Inside the stuffed right hind leg of a walking toy, a stiff core joins the hip to the sole; 100,000 are needed a year. From the hip axis (x rearward, y up, z outward from the toy's middle), it plugs into a socket 15.3 mm wide at z 21, tapering 0.6° a side to z 12.5, then 12.7 mm across the flats of a hexagon, two of its corners on the x axis, down to z 4.4, where a split 6.4 mm stud rises with barbs 7.7 mm over that catch at z 12.6. The sole's pocket, 8.1 mm square and 6 mm deep, has its floor at y −87.6 and its centre at x 0, z 33.5; the cloth leaves room from z 29.5 to 44.5, and from x −31 to 20 at y −6, −1 to 30 at y −54 and −17 to 22 at y −77, with an 11 × 3.2 mm window at (4, −70), turned −20°, to be filled to z 47.5. A child may pull the sole with 67 N, across or along the toy.

The leg bends back at the hock, so a straight bar would leave the cloth. I mould a bent hat section in ABS, open toward the toy, with 1.6 mm walls, a 1.8 mm back and a brim that bears on the lining.

It is 12 mm deep at the thigh, where the moment is greatest, and falls to 8 mm at the tenon. I estimate 210 mm³ under the hub: 67 N × 80 mm / 210 = 26 MPa, against a yield of about 45. As the bend also twists the leg, the inner ribs run in a zigzag.

The spindle is 15.4 mm across, bored 11 mm to keep its wall near 2 mm, and sees about 23 MPa at the socket's mouth. Its hexagon carries the swing. A 1.6 mm plate inside, with a 6.6 mm hole, snaps under the barbs, so no screw lies beneath the cloth. A lug fills the window.

The part in CadQuery (millimetres):

```python
"""Right hind core. It is drawn as the left one, z outward from the toy's middle, and mirrored at the end: in the result, outward is -z."""

import math
import cadquery as cq

TILT = 9  # the toy's body sits back on the hind paws by this many degrees
FINE_DRAFT = 0.6
PLAY = 0.2
END_PLAY = 0.3
WHEEL_D = 44
RIB_T = 1.2
HIP_AT = (74, 80)
HUB_D = 18
ROCKER_Z = 2.2
ROCKER_FLOOR = 2.2
SPINDLE_D, SPINDLE_BORE, HEX_AF, HEX_BORE, HEX_Z, CATCH_T = 15.4, 11, 12.6, 8, 12.5, 1.6
STUD_D = 6.4
CORE_Z, CORE_T, CORE_WALL = 29.5, 1.8, 1.6  # a hat section, its brim against the sleeve's lining
CORE_DEEP, CORE_BELLY, BELLY_Y = 8, 12, -34  # its depth at the sole, and above this height
HIND_L = WHEEL_D / 2 + HIP_AT[1] * math.cos(math.radians(TILT)) - HIP_AT[0] * math.sin(math.radians(TILT))
SOLE_WALL = 1.8
TENON_W = 8
TENON_L = 6
HIND_CORE = [(16, -70, 8), (16, -44, 15), (8.3, -4, 10), (8.3, 8.3, 7.5), (-8.3, 8.3, 7.5), (-8, -14, 20), (5, -46, 10), (4.5, -60, 6), (-3.5, -67, 3)]
HIND_BRIM = [(7, -80, 1), (19, -71, 8), (20, -44, 15), (11.5, 9.5, 9), (-12, 9.5, 9), (-12.5, -14, 20), (3, -45, 10), (3.2, -60, 6), (-6, -69.5, 3), (-6, -80, 1)]
HIND_RIBS = [((-9, -12), (15, -26)), ((15, -28), (0, -38)), ((0, -37), (18, -50)), ((18, -52), (0, -64))]  # zigzag, as the bent leg twists
ANKLE_AT, ANKLE_L, ANKLE_W, ANKLE_ANGLE, ANKLE_Z = (4, -70), 11, 3.2, -20, 47.5  # the hind core's lug, bare above the paw


def lean(height, draft):
    return abs(height) * math.tan(math.radians(draft))


def outline(corners):
    """A wire through corners (x, y, radius)."""
    face = cq.Face.makeFromWires(cq.Wire.makePolygon([cq.Vector(x, y, 0) for x, y, _ in corners], close=True))
    for x, y, r in corners:
        if r:
            corner = min(face.Vertices(), key=lambda v: (v.Center() - cq.Vector(x, y, 0)).Length)
            face = face.fillet2D(r, [corner])
    return face.outerWire()


def post(d, root, tip, draft=0):
    """A boss, or a hole, of diameter d at z = root that narrows toward z = tip."""
    height = abs(tip - root)
    start, direction = cq.Vector(0, 0, root), cq.Vector(0, 0, math.copysign(1, tip - root))
    if draft:
        solid = cq.Solid.makeCone(d / 2, d / 2 - lean(height, draft), height, start, direction)
    else:
        solid = cq.Solid.makeCylinder(d / 2, height, start, direction)
    return cq.Workplane(obj=solid)


def bore(d, start, end, lead_in=0.3, draft=0):
    """A hole from z = start to z = end, with a chamfer at its mouth."""
    mouth = start + math.copysign(lead_in + lean(2 * lead_in, draft), end - start)
    return post(d, start, end, draft).union(post(d + 2 * lead_in, start, mouth, 45))


def leg_outline(corners, length):
    x, end = TENON_W / 2, SOLE_WALL - length
    return outline([*corners, (-x, end + TENON_L + 3, 5), (-x, end, 0), (x, end, 0), (x, end + TENON_L + 3, 5)])


def crown(sketch, length, below=0):
    """The sketch, raised from a core's brim to its back, which falls from the thigh to the tenon."""
    back = [(length, CORE_BELLY), (BELLY_Y, CORE_BELLY), (SOLE_WALL + TENON_L - length, CORE_DEEP), (-length, CORE_DEEP)]
    side = (
        cq.Workplane("YZ")
        .polyline([(-length, 0), (length, 0), *[(y, CORE_Z + z - below) for y, z in back]])
        .close()
        .extrude(length, both=True)
    )
    return (
        cq.Workplane("XY", origin=(0, 0, CORE_Z))
        .placeSketch(sketch)
        .extrude(CORE_BELLY + 1, taper=FINE_DRAFT)
        .intersect(side)
    )


def leg_core(corners, brim, length, ribs, lug):
    """A ribbed hat section with a tenon for the sole. The spindle runs on through it between both walls; its catch plate snaps under the barbs of the rocker, which is the hip's socket."""
    plan, tip = leg_outline(corners, length), ROCKER_Z + ROCKER_FLOOR + END_PLAY
    room = (
        cq.Sketch()
        .face(plan.offset2D(-CORE_WALL)[0])
        .push([(0, HUB_D - SPINDLE_D / 2 + 0.3)])
        .rect(2 * HUB_D, 2 * HUB_D, mode="s")
        .reset()
    )
    for (ax, ay), (bx, by) in ribs:
        heading = math.degrees(math.atan2(by - ay, bx - ax))
        middle = cq.Location(((ax + bx) / 2, (ay + by) / 2, 0), (0, 0, 1), heading)
        room = room.push([middle]).rect(math.hypot(bx - ax, by - ay), RIB_T, mode="s").reset()

    brim_plate = (
        cq.Workplane("XY", origin=(0, 0, CORE_Z))
        .placeSketch(cq.Sketch().face(outline(brim)))
        .extrude(CORE_T)
    )
    hexagon = (
        cq.Workplane(cq.Plane(origin=(0, 0, HEX_Z), xDir=(1, 0, 0), normal=(0, 0, -1)))
        .polygon(6, HEX_AF / math.cos(math.radians(30)))
        .extrude(HEX_Z - tip, taper=FINE_DRAFT)
    )
    return (
        crown(cq.Sketch().face(plan), length)
        .union(brim_plate)
        .union(lug)
        .cut(crown(room, length, CORE_T))
        .union(post(SPINDLE_D, CORE_Z, HEX_Z, FINE_DRAFT))
        .union(hexagon)
        .faces("<Z")
        .edges()
        .chamfer(0.4)
        .cut(post(SPINDLE_BORE, CORE_Z + CORE_BELLY, HEX_Z, FINE_DRAFT))
        .cut(bore(HEX_BORE, tip, HEX_Z - CATCH_T, draft=FINE_DRAFT))
        .cut(bore(STUD_D + PLAY, HEX_Z - CATCH_T, HEX_Z))
    )


def ankle():
    return (
        cq.Workplane("XY", origin=(*ANKLE_AT, CORE_Z + CORE_T))
        .slot2D(ANKLE_L, ANKLE_W, ANKLE_ANGLE)
        .extrude(ANKLE_Z - CORE_Z - CORE_T, taper=FINE_DRAFT)
    )


part = leg_core(HIND_CORE, HIND_BRIM, HIND_L, HIND_RIBS, ankle())

result = part.mirror("XY")
```
